When a robot picks up a gripper, two pins on its half of the coupling line up the other half and then carry the twist. Heights (mm) are from the mating face.

The pin must:
- stay fixed in a Ø6 through hole in a hardened steel flange, 11 thick, without standing out at the back;
- enter a hardened Ø6 socket, chamfered to Ø7 at its mouth and 11 deep, with a Ø6.6 hole behind it to a depth of 21 (the second pin's socket is a slot, 0.2 longer toward the first, so that it sets the angle only);
- start in the socket when the robot is 1 mm off to the side;
- locate to about 0.01, yet slide out freely after 150,000 changes a year;
- take 2,880 N sideways at the socket's mouth.

It is greased and works indoors. 3,000 are needed a year.

Sliding wear and a close fit call for a hard, ground surface: 440C, turned from bar, hardened, then ground on shank, land and taper.

Only a short land locates. It is Ø5.99 and 3.5 long, which gives 0.01 play. Above it the pin narrows to Ø5.8 at height 7 and Ø4 at the tip, so it binds less if the halves come apart slightly tilted. The Ø4 tip, rounded at R1.5, catches an error of (7 − 4) / 2 = 1.5 mm. It stands 20 high, 1 mm short of the hole's end.

The socket's chamfer leaves 3 mm of the land in contact. The load then acts about 2 mm above the flange and bends the pin with 2,880 × 2 / 21.2 = 270 MPa; the shear is 102 MPa. Hardened 440C carries both easily.

The shank is Ø6.02, a 0.02 press fit, with a tapered end to start it. It ends flush with the flange's back.

CAD program (FreeCAD, mm):

```python
"""Alignment pin. It is pressed in from the front, flush with the flange's back; only the short land above the face locates the tool."""

import math

import FreeCAD as App
import Part
from FreeCAD import Vector

BREAK = 0.3
FLANGE_T = 11
LEAD_L, LEAD_W = 1, 0.4  # tapered end that starts the press fit: its length, and what it takes off the Ø6
PIN_D = 6
PIN_H = 20
PIN_TAPER_Z = 7
PIN_TIP_D = 4
PIN_BLEND = 1.5
PIN_PRESS, PIN_PLAY, PIN_LAND, PIN_RELIEF = 0.02, 0.01, 3.5, 0.2
PIN_NOSE = [(0, PIN_H), (PIN_TIP_D, PIN_H), (PIN_D - PIN_RELIEF, PIN_TAPER_Z), (PIN_D - PIN_PLAY, PIN_LAND), (PIN_D - PIN_PLAY, 0)]
PIN_SHANK = [(PIN_D + PIN_PRESS, -BREAK), (PIN_D + PIN_PRESS, LEAD_L - FLANGE_T), (PIN_D - LEAD_W, -FLANGE_T)]
profile = [*PIN_NOSE, *PIN_SHANK, (0, -FLANGE_T)]

points = [Vector(d / 2, 0, z) for d, z in profile]

# Blend between the tip's flat and its taper, tangent to both
top, corner, taper_end = points[:3]
inward = (top - corner).normalize()
down = (taper_end - corner).normalize()
half_angle = inward.getAngle(down) / 2
setback = PIN_BLEND / math.tan(half_angle)
blend_start = corner + inward * setback
blend_end = corner + down * setback
blend_mid = corner + (inward + down).normalize() * (PIN_BLEND / math.sin(half_angle) - PIN_BLEND)
blend = Part.Arc(blend_start, blend_mid, blend_end).toShape()

outline = Part.makePolygon([blend_end, *points[2:], top, blend_start])
section = Part.Face(Part.Wire([blend, *outline.Edges]))

result = section.revolve(Vector(0, 0, 0), Vector(0, 0, 1), 360)
Part.show(result)
```
